This is the right-hand rail of a lounger's hinged backrest, 1,500 a year, for outdoor use. All distances run from the hinge axis toward the head.

- Hinge: a 10 mm pin that sticks 30 mm out of the frame. Keep 3 mm from the frame.
- Slats lie 16 mm above the axis: nine, every 72 mm from 12 to 588 mm, and a 76 mm wide one centred at 674 mm.
- A prop arm pivots on the inner face at 287 mm, level with the hinge, and pushes with 525 N.
- Flat, the underside rests on a block at 502 mm, 16 mm below the axis. A sitter then puts 550 N on the rail, spread from 362 to 712 mm.
- Raised to 70°, a tail past the hinge must meet a stop that reaches from 18 to 43 mm below the axis.
- The first seat slat starts 39 mm past the hinge, its underside 16 mm above the axis.

Slats above and block below make the rail 32 mm high; 25 mm of width leaves 2 mm of play on the pin. In teak the worst bending is over the block: 330 N beyond it, on a 105 mm lever, is 35 Nm. Across a screw hole that is 10 MPa.

The tail is cut at 20°. Its underside reaches 44 mm past the hinge, enough to cover the stop, while its top ends at 32 mm, 7 mm short of the seat slat. A square 44 mm end would rub under that slat.

The hinge hole is 10.5 mm. A 12 mm hole, 19.5 mm deep, takes a threaded insert for the prop's pivot and leaves 5.5 mm of wood. Screws of 45 mm rise through countersunk holes into the slats, two at the wide one. The rail is sawn, its pivot holes are routed in line, and a jig places the rest.

The part in CadQuery (millimetres):

```python
"""Right back rail."""

from math import radians, tan
import cadquery as cq

EDGE = 2  # radius on the long edges of planed strip
RAIL_T = 25
SLAT_W = 48
RUNNING_FIT = 0.5
BACK_L, BACK_RAIL_H = 712, 32
BACK_TAIL, TAIL_BEVEL = 38, 20  # bevelled to clear the first seat slat
TOP_SLAT_W = 76
BACK_SLATS, BACK_PITCH = 9, 72
TOP_SLAT_X = TOP_SLAT_W / 2 - BACK_L
BACK_XS = [TOP_SLAT_W - BACK_L - SLAT_W / 2 + BACK_PITCH * n for n in range(1, BACK_SLATS + 1)]
TOP_SCREW_XS = (-18, 18)  # from the top slat's middle
PROP_AT = 287
SCREW_HEAD_D = 8
SCREW_HOLE_D = 4.5
PIVOT_D = 10
INSERT_PILOT_D = 12
INSERT_HOLE_DEPTH = 19.5
BACK_RAIL_XS = [*(TOP_SLAT_X + x for x in TOP_SCREW_XS), *BACK_XS]

half_h = BACK_RAIL_H / 2
bevel_run = half_h * tan(radians(TAIL_BEVEL))
underside = cq.Workplane(cq.Plane(origin=(0, 0, -half_h), xDir=(1, 0, 0), normal=(0, 0, -1)))

rail = (
    cq.Workplane("XZ")
    .polyline([
        (-BACK_L, -half_h),
        (BACK_TAIL + bevel_run, -half_h),
        (BACK_TAIL - bevel_run, half_h),
        (-BACK_L, half_h),
    ])
    .close()
    .extrude(RAIL_T / 2, both=True)
    .edges("|X")
    .fillet(EDGE)
)

pivot_hole = cq.Workplane("XZ").circle((PIVOT_D + RUNNING_FIT) / 2).extrude(RAIL_T, both=True)
insert_hole = (
    cq.Workplane("XZ", origin=(-PROP_AT, RAIL_T / 2, 0))
    .circle(INSERT_PILOT_D / 2)
    .extrude(INSERT_HOLE_DEPTH)
)

result = (
    rail.cut(pivot_hole)
    .cut(insert_hole)
    .copyWorkplane(underside)
    .pushPoints([(x, 0) for x in BACK_RAIL_XS])
    .cskHole(SCREW_HOLE_D, SCREW_HEAD_D, 90)
)
```
